Please design the turning frame of a large robot arm. Datum: turning axis at the mounting face; x backward, y across, z up.

- Below: reducer face at z 290, 370 mm across, twelve M16 on a 320 circle, in three groups of four, 12° apart, centred at 15°, 135° and 255° from x toward y. In its middle a 260 mm wheel and its collar stand up to z 300. The fixed base ends below z 280, but its 40 mm stop pin reaches z 320 at x −288; the frame turns 170° each way. Cables rise in a 90 mm tube on the axis.
- Turning motor, upright: flange at z 400, axis at x 106, y −106. Its pinion needs a 45 × 55 × 20 needle bearing from z 308.
- Shoulder axis, along y: x −320, z 780. Reducer face at y −30, spigot 360, twenty M12 on 396. Motor flange opposite, at y −90.
- Both motors: pilot 114.3, four M10 on 200.
- Balancing cylinder: pivots along y at x 370, z 645; middle at y 220, 380 wide, on 40 mm pins, each held by three M8 on a 66 circle.
- Buffers for the lower arm, with M8 studs: at x −432, y 178, z 540, facing up, and at x −337, y 180, z 522, facing back and 37° up.
- Cable clamps, each on two M6 48 mm apart: at x −18, y 350, z 425, facing up, and at x −66, y −52, z 600, facing +y.

The shoulder holds 13.4 kN m of weight; the cylinder pulls with up to 32 kN. Indoors, coolant mist, 200 a year.

Two motors, two reducers and a cylinder meet here at different heights and in different directions, which suits a casting. At 200 a year, ductile iron in sand moulds pays for its pattern.

The shoulder stands forward of the turning axis, so the neck under it is bent and twisted. I make it a closed, cored box with 20 mm walls, but the front one leans and thins to 17 mm. It measures 126 × 196 mm near its foot and grows to 350 × 236 mm at z 570. Two openings in its back wall support the core.

The cylinder pulls from behind, so its cradle is a cored box too, tied to the turning motor's tower. Each ear is 36 mm thick and takes 16 kN, or 11 MPa on a 40 mm pin. The ears' inner faces stay as cast, 4.5 mm clear of the cylinder.

The cradle's underside, also left as cast, passes over the stop pin. A gap of 2 mm would be too little, as a sand casting can be off by as much, so the underside lies at z 325, 5 mm above the pin, and the floor inside the box at z 336. The box's three openings face up, so coolant would stand in it: its floor has a 10 mm drain hole, at x 240, y 300, drilled from below.

Seats carry 3 mm of stock for machining. The neck's stress is to be tested under load.

CAD program (build123d, mm):

```python
"""Frame."""

import math
from collections import namedtuple
from build123d import *

X, Y, Z = Vector(1, 0, 0), Vector(0, 1, 0), Vector(0, 0, 1)
O = Vector(0, 0, 0)
CUT = Mode.SUBTRACT
STOCK = 3  # machining stock on castings
LEAD_IN = 0.6
PITCH = {3: 0.5, 4: 0.7, 5: 0.8, 6: 1, 8: 1.25, 10: 1.5, 12: 1.75, 16: 2, 20: 2.5, 22: 1, 24: 3, 25: 1.5, 30: 2, 36: 2}
FINE = 1.5  # pitch of oil plugs and cable glands
CLEAR = {3: 3.4, 4: 4.5, 5: 5.5, 6: 6.6, 8: 9, 10: 11, 12: 13.5, 16: 17.5, 20: 22, 24: 26}
SHOULDER = Vector(-320, 0, 780)
BASE_H = 215
DIAGONALS = (45, 135, 225, 315)
STOP_R = 288
DAMPER = (44, 26, 8)
FRAME_Z, FRAME_R, FRAME_FLOOR = 280, 245, 330
MOTOR1_R, MOTOR1_ANGLE, MOTOR1_Z = 150, -45, 400
RV2_Y = -30
TRUNNION = Vector(370, 220, 645)
BALANCER_BOSS = 190
EAR_T = 36
PIVOT_D = 40
Motor = namedtuple("Motor", "name side length box pilot pcd bolt flange shaft bore rated peak kg")
LARGE = Motor("Large motor", 174, 271, 140, 114.3, 200, 10, 20, 35, 22, 32, 90, 25)
Reducer = namedtuple("Reducer", "name flange_d flange_t body_d spigot body_top out_d top case_pcd case_n case_m out_pcd out_n out_m pins spur gap motor kg")
RV1 = Reducer("Axis 1 reducer", 500, 40, 420, 45, 55, 370, 75, 464, 24, 12, 320, 4, 16, 52, 4 / 7, MOTOR1_Z - BASE_H, LARGE, 92)
RV2 = Reducer("Axis 2 reducer", 430, 50, 360, 20, 112, 300, 130, 396, 20, 12, 240, 4, 16, 52, 5, 60, LARGE, 95)
CABLE_TUBE_D = 90
PINION_NEEDLES = (45, 55, 20)
SEALS = {"Tube seal": (200, 230, 15), "Wrist seal": (140, 160, 10), "Sleeve seal": (50, 65, 8), "Frame seal": (CABLE_TUBE_D, 110, 12), "Rod seal": (PIVOT_D, 52, 7)}
CLAMP_PITCH = 48
Seat = namedtuple("Seat", "at up d depth fit inner tool", defaults=(False, 0, 20))  # a round face or bore, from its floor
Flat = namedtuple("Flat", "at up w l depth tool turned", defaults=(20, 0))  # a milled face; its corners have the cutter's radius
Holes = namedtuple("Holes", "points up d depth thread well ream pitch blind", defaults=(0, None, False, 0, False))  # well: a counterbore (d, height) above the mouth


def on(at, up):
    return Plane(Vector(at), x_dir=Y if abs(up.X) > 0.1 else X, z_dir=up)


def polar(r, degrees, z=0):
    return Vector(r * math.cos(math.radians(degrees)), r * math.sin(math.radians(degrees)), z)


def ring(at, up, pcd, angles):
    """Points of a bolt circle: at these angles, or so many, evenly spaced."""
    if isinstance(angles, int):
        angles = [(k + 0.5) * 360 / angles for k in range(angles)]
    return tuple(on(at, up).from_local_coords(polar(pcd / 2, a)) for a in angles)


def both(size):
    return (-size / 2, size / 2)


def tapped(points, up, m, thread, through=False, pitch=None):
    pitch = pitch or PITCH[m]
    return Holes(tuple(points), up, m, thread + (0 if through else 3 * pitch), thread, pitch=pitch, blind=not through)


def oil_port(points, up, depth):
    """M16 x 1.5 for a taper plug, DIN 906, which seals in its thread."""
    return tapped(points, up, 16, depth, True, FINE)


def sync_mark(at, up):
    """The marks of two links stand in line at their joint's zero, where its revolution counter is set"""
    return Holes((Vector(at),), up, 6, 4, blind=True)


def cleared(points, up, m, depth, well=None):
    return Holes(tuple(points), up, CLEAR[m], depth, 0, well)


def across(axis, level):
    """The sketch plane square to an axis: (y, z) across X, (x, z) across Y, (x, y) across Z."""
    return Plane.YZ.offset(level) if axis == X else Plane.XZ.offset(-level) if axis == Y else Plane.XY.offset(level)


def corners(points, r):
    """The circles that round the corners of an anticlockwise polygon; a hollow corner has a negative radius."""
    circles = []
    for before, here, after in zip([points[-1], *points], points, [*points[1:], points[0]]):
        p, radius = Vector(here[:2]), here[2] if len(here) > 2 else r
        a, b = (Vector(before[:2]) - p).normalized(), (Vector(after[:2]) - p).normalized()
        centre = p + (a + b).normalized() * (radius / math.sin(math.acos(a.dot(b)) / 2))
        circles.append((centre.X, centre.Y, math.copysign(radius, b.cross(a).Z)))
    return circles


def oblong(us, vs, r):
    return corners([(us[0], vs[0]), (us[1], vs[0]), (us[1], vs[1]), (us[0], vs[1])], r)


def inset(circles, by):
    return [(u, v, r - by) for u, v, r in circles]


def outline(plane, circles):
    """A sketch of tangents and arcs, anticlockwise round circles (u, v, radius)."""
    normals = []
    for (u0, v0, r0), (u1, v1, r1) in zip(circles, [*circles[1:], circles[0]]):
        normals.append(math.atan2(v1 - v0, u1 - u0) - math.acos((r0 - r1) / math.hypot(u1 - u0, v1 - v0)))
    spot = lambda c, a: (c[0] + c[2] * math.cos(a), c[1] + c[2] * math.sin(a))
    edges = []
    for k, c in enumerate(circles):
        a, b = normals[k - 1], normals[k]
        sweep = (b - a) % math.tau if c[2] > 0 else -((a - b) % math.tau)
        edges += [Edge.make_three_point_arc(spot(c, a), spot(c, a + sweep / 2), spot(c, b)), Edge.make_line(spot(c, b), spot(circles[(k + 1) % len(circles)], b))]
    with BuildSketch(plane) as sketch:
        make_face(edges)
    return sketch.sketch


def slab(axis, circles, a, b, edges=(0, 0), draft=0, bevel=0, mode=Mode.ADD):
    """Extrudes an outline from a to b, and rounds its edges there; with a bevel, they are chamfered first."""
    with BuildPart() as feature:
        extrude(outline(across(axis, a), circles), abs(b - a), dir=axis * math.copysign(1, b - a), taper=draft)
        level = lambda h: [e for e in feature.edges() if all(abs((e @ t).dot(axis) - h) < 0.01 for t in (0, 0.5, 1))]
        if bevel:
            chamfer(level(a) + level(b), bevel)
            fillet([e for h in (a, a + bevel, b - bevel, b) for e in level(h)], edges[0])
        else:
            for h, r in zip((a, b), edges):
                if r:
                    fillet(level(h), r)
    add(feature.part, mode=mode)


def block(xs, ys, zs, mode=Mode.ADD):
    with Locations(tuple(sum(s) / 2 for s in (xs, ys, zs))):
        Box(*(abs(s[1] - s[0]) for s in (xs, ys, zs)), mode=mode)


def boss(points, up, d, length, draft=0, mode=Mode.ADD):
    with BuildSketch(*[on(p, up) for p in ([points] if isinstance(points, Vector) else points)]) as sketch:
        Circle(d / 2)
    extrude(sketch.sketch, length, taper=draft, mode=mode)


def spun(at, up, profile, mode=Mode.ADD):
    """Revolves (radius, height) or (radius, height, fillet) about up."""
    out = on(at, up).x_dir
    with BuildSketch(Plane(Vector(at), x_dir=out, z_dir=out.cross(up))) as sketch:
        with BuildLine():
            Polyline(*[p[:2] for p in profile], close=True)
        make_face()
        for p in profile:
            if len(p) > 2:
                fillet(sketch.vertices().sort_by_distance((*p[:2], 0))[0], p[2])
    revolve(sketch.sketch, Axis(at, up), mode=mode)


def cutter(cut):
    """What one machining feature takes away, about its own origin."""
    with BuildPart() as room:
        if isinstance(cut, Flat):
            with BuildSketch():
                RectangleRounded(cut.w, cut.l, cut.tool / 2, cut.turned)
            extrude(amount=cut.depth)
        elif isinstance(cut, Seat):
            r, h = cut.d / 2, cut.depth
            mouth = [(r, h - LEAD_IN), (r + LEAD_IN, h)] if cut.fit else [(r, h)]
            spun(O, Z, [(cut.inner / 2, 0), (r, 0), *mouth, (cut.inner / 2, h)])
        else:
            r = cut.d / 2
            core = r - cut.pitch / 2
            run_out = [(core, -cut.thread), (r, -cut.thread)] if cut.thread else []
            tip = [(0, -cut.depth - 0.6 * core), (core, -cut.depth), *run_out] if cut.blind else [(0, -cut.depth), (r, -cut.depth)]
            mouth = [(r, 0), (cut.well[0] / 2, 0), (cut.well[0] / 2, cut.well[1]), (0, cut.well[1])] if cut.well else [(r, 0), (0, 0)]
            spun(O, Z, tip + mouth)
    return room.part


def machine(cuts):
    rooms = []
    for cut in cuts:
        room = cutter(cut)
        rooms += [on(p, cut.up).location * room for p in (cut.points if isinstance(cut, Holes) else [cut.at])]
    if rooms:
        add(rooms, mode=CUT)


def motor_bolts(motor, at, up, turned=0):
    return ring(at, up, motor.pcd, [a + turned for a in DIAGONALS])


def output_bolts(rv, at, up, turned=0):
    """Three groups of screws, over the carrier's posts."""
    step = round(math.degrees(4.2 * rv.out_m / rv.out_pcd))
    return ring(at, up, rv.out_pcd, [turned + post + step * (k - (rv.out_n - 1) / 2) for post in (60, 180, 300) for k in range(rv.out_n)])


def motor_seat(motor, at, up, wall, thread, turned=0, spare=16):
    """The face, pilot bore and blind threads that take a motor."""
    side = motor.side + spare
    return (Flat(at, up, side, side, STOCK + 1, 63, turned), Seat(at - up * (wall + 1), up, motor.pilot + 0.04, wall + 1, True),
            tapped(motor_bolts(motor, at, up, turned), up, motor.bolt, thread))


def case_seat(rv, at, up, face_d, thread):
    """The face, spigot bore and threads that take a reducer's case."""
    return (Seat(at, up, face_d, STOCK + 1), Seat(at - up * (rv.spigot + 1), up, rv.body_d + 0.06, rv.spigot + 1, True),
            tapped(ring(at, up, rv.case_pcd, rv.case_n), up, rv.case_m, thread))


def damper_holes(points, up, size=DAMPER):
    return tapped(points, up, size[2], 2 * size[2])


Clamp = namedtuple("Clamp", "at up along bore way_out", defaults=((),))  # at: the middle of its foot; way_out: its moves into the open, if it lies deep


def clamp_holes(clamp, through=0):
    points = [clamp.at + clamp.along.cross(clamp.up) * s for s in both(CLAMP_PITCH)]
    return tapped(points, clamp.up, 6, through or 12, bool(through))


def clamp_pad(clamp, depth):
    with BuildSketch(Plane(clamp.at, x_dir=clamp.along, z_dir=-clamp.up)) as sketch:
        RectangleRounded(36, CLAMP_PITCH + 24, 8)
    extrude(sketch.sketch, depth)


MOTOR1_AT = polar(MOTOR1_R, MOTOR1_ANGLE, MOTOR1_Z)
RV2_AT = SHOULDER + Y * RV2_Y
MOTOR2_AT = RV2_AT - Y * RV2.gap
RING_Y, WEB_Y = -108, -52
EAR_IN = BALANCER_BOSS + 4.5  # left as cast: the shoulders of the pins centre the balancer
EAR_OUT = EAR_IN + EAR_T
PIN_PCD = 66
DAMPER_AT, BACK_DAMPER_AT, BACK_DAMPER_UP = Vector(-432, 178, 540), Vector(-337, 180, 522), Vector(0.8, 0, 0.6)
FRAME_DAMPERS = (damper_holes([DAMPER_AT], Z), damper_holes([BACK_DAMPER_AT], BACK_DAMPER_UP))  # the lower arm meets the first, the lug of its eye pin the second
FRAME_SEAL_AT = Z * 318
PINION_SEAT = Seat(polar(MOTOR1_R, MOTOR1_ANGLE, 308), Z, PINION_NEEDLES[1] - 0.02, PINION_NEEDLES[2] + 1, True)
NECK = ((FRAME_FLOOR + 16, -226, -112, 84, 26), (420, -284, -116, 120, 30), (500, -368, -116, 134, 34), (570, -450, -114, 122, 34), (640, -514, -110, 74, 32), (690, -533, -106, 24, 28))
NECK_BACK, NECK_BEVEL, NECK_WALL, SADDLE_R = -100, -96, 20, 224  # a closed box, whose bevel passes the carrier's screws
NECK_ROOT = ((-3, 20), (2, 9), (8, 2), (16, 0))  # rise and flare of its fillet
FRAME_BOLTS = cleared(output_bolts(RV1, Z * (BASE_H + RV1.top + 25), Z, MOTOR1_ANGLE - 120)[::-1], Z, 16, 25, (26, 24))
FRAME_CLAMPS = (Clamp(Vector(-18, 350, 425), Z, Y, 27), Clamp(Vector(-66, WEB_Y, 600), Y, Z, 23))
FRAME_PLUGS = (oil_port(ring(MOTOR2_AT - Y * STOCK, -Y, 280, (80, 260)), -Y, 40), oil_port([polar(100, 55, FRAME_FLOOR)], Z, 24))
FRAME_DRAIN = Holes((Vector(240, 300, FRAME_FLOOR - 5),), -Z, 10, 12)  # lets coolant out of the cradle
FRAME_CUTS = (
    Seat(Z * FRAME_Z, -Z, 2 * FRAME_R + 10, STOCK + 1),
    Seat(Z * (BASE_H + RV1.top), -Z, RV1.out_d + 0.06, BASE_H + RV1.top - FRAME_Z, True),
    Seat(FRAME_SEAL_AT, -Z, *SEALS["Frame seal"][1:], True),
    *motor_seat(LARGE, MOTOR1_AT, Z, 13, 24, turned=MOTOR1_ANGLE), PINION_SEAT,
    FRAME_BOLTS,
    Seat(RV2_AT, Y, RV2.flange_d + 6, STOCK + 1, tool=63), *case_seat(RV2, RV2_AT, Y, RV2.flange_d, 24)[1:],
    *motor_seat(LARGE, MOTOR2_AT, -Y, 38, 24),
    *(cut for s in (-1, 1) for cut in (
        Seat(TRUNNION + Y * s * EAR_OUT, Y * s, 130, STOCK + 1),
        tapped(ring(TRUNNION + Y * s * EAR_OUT, Y * s, PIN_PCD, 3), Y * s, 8, 18))),
    Holes((TRUNNION + Y * EAR_OUT,), Y, PIVOT_D, 2 * EAR_OUT, ream=True),
    *FRAME_DAMPERS, sync_mark((STOP_R + 22, 0, 300), X), sync_mark(RV2_AT + Vector(-225.6, -15, 0), -X),
    *map(clamp_holes, FRAME_CLAMPS), *FRAME_PLUGS, FRAME_DRAIN,
)


def neck_section(level, front, near, far, r, wall=0):
    front += 0.3 * wall  # the front leans
    edge = corners([(front, near), (NECK_BACK, near), (NECK_BACK, NECK_BEVEL - NECK_BACK), (NECK_BEVEL - far, far), (front, far)], r)
    return outline(across(Z, level), inset(edge, wall)).face()


cuts = FRAME_CUTS

with BuildPart() as frame:
    loft([neck_section(FRAME_FLOOR + rise, *NECK[0][1:], -flare) for rise, flare in NECK_ROOT])
    boss(O, Z, 2 * FRAME_R - 6, 400, mode=Mode.INTERSECT)
    spun(O, Z, [(0, FRAME_Z - STOCK), (FRAME_R, FRAME_Z - STOCK), (FRAME_R - 1, FRAME_FLOOR, 6), (0, FRAME_FLOOR)])
    loft([neck_section(*row) for row in NECK])
    slope = [BACK_DAMPER_AT + Y.cross(BACK_DAMPER_UP) * along for along in (32, -22.5)]
    slab(Y, corners([(-458, 518), (-344, 464), *((p.X, p.Z, 4) for p in slope), (-458, DAMPER_AT.Z)], 8), 100, 208, (0, 3))
    spun(RV2_AT, Y, [(0, STOCK), (SADDLE_R, STOCK, 5), (SADDLE_R, 173), (0, 173)], CUT)
    web = [(SHOULDER.X, SHOULDER.Z, 218), (-146, 520, -30), (-104, 325, 12), (-40, 325, 12), (-88, 650, 60)]
    slab(Y, web, RING_Y + 6, WEB_Y, (12, 0))
    with BuildPart(mode=CUT):  # the core leaves a saddle under the reducer, and has two prints in the back wall
        loft([neck_section(*row, NECK_WALL) for row in NECK])
        block(both(1200), both(400), (FRAME_FLOOR + 30, 620), Mode.INTERSECT)
        boss(SHOULDER - Y * 150, Y, 2 * (SADDLE_R + NECK_WALL), 300, mode=CUT)
        boss([Vector(NECK_BACK + 9, -24, z) for z in (FRAME_FLOOR + 50, 510)], -X, 40, 60)
    spun(RV2_AT, -Y, [(0, -STOCK), (226, -STOCK), (224, RV2_Y - RING_Y, 28), (0, RV2_Y - RING_Y)])
    spun(RV2_AT, -Y, [(0, RV2.gap + STOCK), (168, RV2.gap + STOCK, 8), (182, 90), (0, 90)], CUT)
    with BuildPart() as skirt:  # the wall that wraps round motor 1
        wall = [(-216, -100, 6), (-104, -216, 50), (78, -216, 6), (60, -198, 6), (-96, -198, 32), (-196, -92, 6)]
        slab(Z, corners(wall, 6), FRAME_FLOOR - 14, 640)
        slab(Y, corners([(-260, 300), (110, 300), (110, 350), (-52, 630, 24), (-260, 540)], 6), -240, -80, mode=Mode.INTERSECT)
    slab(Y, oblong((-62, -22), (395, 530), 14), -224, -210, (3, 0))  # pad for the rating plate
    slab(Z, corners([(-512, -80), (-470, -80), (-408, -96), (-408, -150), (-424, -150)], 5), 672, 688, (3, 3))  # guards the flange of motor 2
    tower = [tuple(MOTOR1_AT + polar(126, a))[:2] for a in (0, 90, 180, 270)]
    slab(Z, corners(tower, 24), FRAME_Z + 20, MOTOR1_Z + STOCK, (8, 0))
    heel = [(-70, FRAME_FLOOR - 6), (44, FRAME_FLOOR - 6), (44, MOTOR1_Z - 6), (-28, MOTOR1_Z - 6, 16), (-30, 440), (-70, 440)]
    slab(Y, corners(heel, 4), RING_Y + 6, WEB_Y)  # props the web on the tower, behind the skirt
    slab(Z, oblong((230, STOP_R + 22), both(48), 8), FRAME_Z + 4, 345)  # meets the stop pin just past the range
    cradle = [(186, -6), (300, -6), (300, 446), (186, 446), (20, 382), (-57, 382), (-57, 100), (22, 100), (32, 182), (120, 176), (186, 110)]
    slab(Z, corners(cradle, 14), FRAME_FLOOR - 5, 402, (6, 8))  # passes 5 mm above the stop pin
    slab(Z, corners([(-38, 154), (8, 154), (14, 202), (132, 194), (206, 122), (206, 38), (276, 38), (276, 392), (170, 392), (30, 352), (10, 324), (-38, 324)], 12), FRAME_FLOOR + 6, 391, (8, 8), mode=CUT)
    boss([Vector(x, y, 380) for x, y in ((80, 270), (225, 330), (225, 170))], Z, 56, 30, mode=CUT)  # the cradle is a cored box, against the balancer's twist
    slab(Z, corners([(180, -80), (222, -96), (262, -6), (262, 10), (180, 10)], 6), FRAME_FLOOR - 6, MOTOR1_Z - 4)  # ties it to the tower
    for s in (-1, 1):
        ear = [(TRUNNION.X, TRUNNION.Z, 56), (202, 390, 12), (202, 352, 12), (292, 352, 12)]
        slab(Y, ear, TRUNNION.Y + s * (EAR_IN + 3), TRUNNION.Y + s * (EAR_OUT - 2), (6, 8))
        spun(TRUNNION + Y * s * EAR_IN, Y * s, [(0, 0), (60, 0, 2), (60, EAR_T + STOCK, 8), (0, EAR_T + STOCK)])
    clamp_pad(FRAME_CLAMPS[0], 30)
    spun(O, Z, [(0, 270), (RV1.out_d / 2 - STOCK, 270), (RV1.out_d / 2 - STOCK, 287), (139, 287), (137, 306, 4), (47, 306), (47, 470), (0, 520)], CUT)
    boss(MOTOR1_AT + Z * 9, -Z, LARGE.pilot - 2 * STOCK, 80, mode=CUT)
    boss(MOTOR1_AT, -Z, PINION_NEEDLES[1] - 2 * STOCK, 130, mode=CUT)
    spun(RV2_AT, -Y, [(0, -9), (RV2.body_d / 2 - STOCK, -9), (RV2.body_d / 2 - STOCK, 26, 3), (LARGE.pilot / 2 - STOCK, 26), (LARGE.pilot / 2 - STOCK, 80), (0, 80)], CUT)
    machine(cuts)

result = frame.part
```
